- Guides the spring-loaded stem of a suction cup, so that the cup can give by 8 mm on an uneven stack.
- Stem: stainless steel, 9.94 mm, slides up and down at every pick.
- Held in a bracket 8 mm thick with a 16.5 mm hole, by two M16 x 1.5 nuts, each 8 mm high. Its height must be adjustable a little.
- Below it, a compression spring of 15 mm outside diameter and 1.2 mm wire pushes against its end.
- Above it, a tube fitting on the stem comes to rest on its other end, with up to 170 N.
- No regular greasing; dust and oil mist.
- Fourteen per machine, 16,800 a year.

With no grease to count on, the guide should be softer than the stem and slide well on stainless steel. Free-cutting brass C360 does both, and it turns fast on a bar lathe, which matters at 16,800 a year. A thin nickel coat protects the outside. The bore is plugged in the bath and stays bare brass, because nickel is harder and tends to gall on stainless steel.

The bore is 10 mm, so the stem has 0.06 mm of play. Bracket and nuts take up 8 + 8 + 8 = 24 mm. The sleeve is 29 mm long, which leaves 5 mm for setting the height and guides the stem over nearly three diameters, so it doesn't jam when a cup lands askew.

The outside is 16 mm, threaded M16 x 1.5 from end to end, so either nut can go anywhere. That leaves about 2 mm of wall under the thread. The flat ends, 3 mm wide less small chamfers, are the seats for the spring below and the fitting above.

CAD program (OpenSCAD, mm):

```openscad
// Plunger sleeve. Z is up, and z = 0 is the face of the robot's tool flange, 170 above the sleeve's top.

$fn = 96;

LEAD = 0.5;  // lead-in chamfer

SLEEVE_LOW = -199;
SLEEVE_TOP = -170;
SLEEVE_OUTSIDE = 16;
SLEEVE_INSIDE = 10;

// A tube from low to high, with every standing edge chamfered.
module sleeve(outside, inside, low, high) {
    R = outside / 2;
    r = inside / 2;
    rotate_extrude()
        polygon([
            [r + LEAD, low], [R - LEAD, low],
            [R, low + LEAD], [R, high - LEAD],
            [R - LEAD, high], [r + LEAD, high],
            [r, high - LEAD], [r, low + LEAD]
        ]);
}

sleeve(SLEEVE_OUTSIDE, SLEEVE_INSIDE, SLEEVE_LOW, SLEEVE_TOP);
```
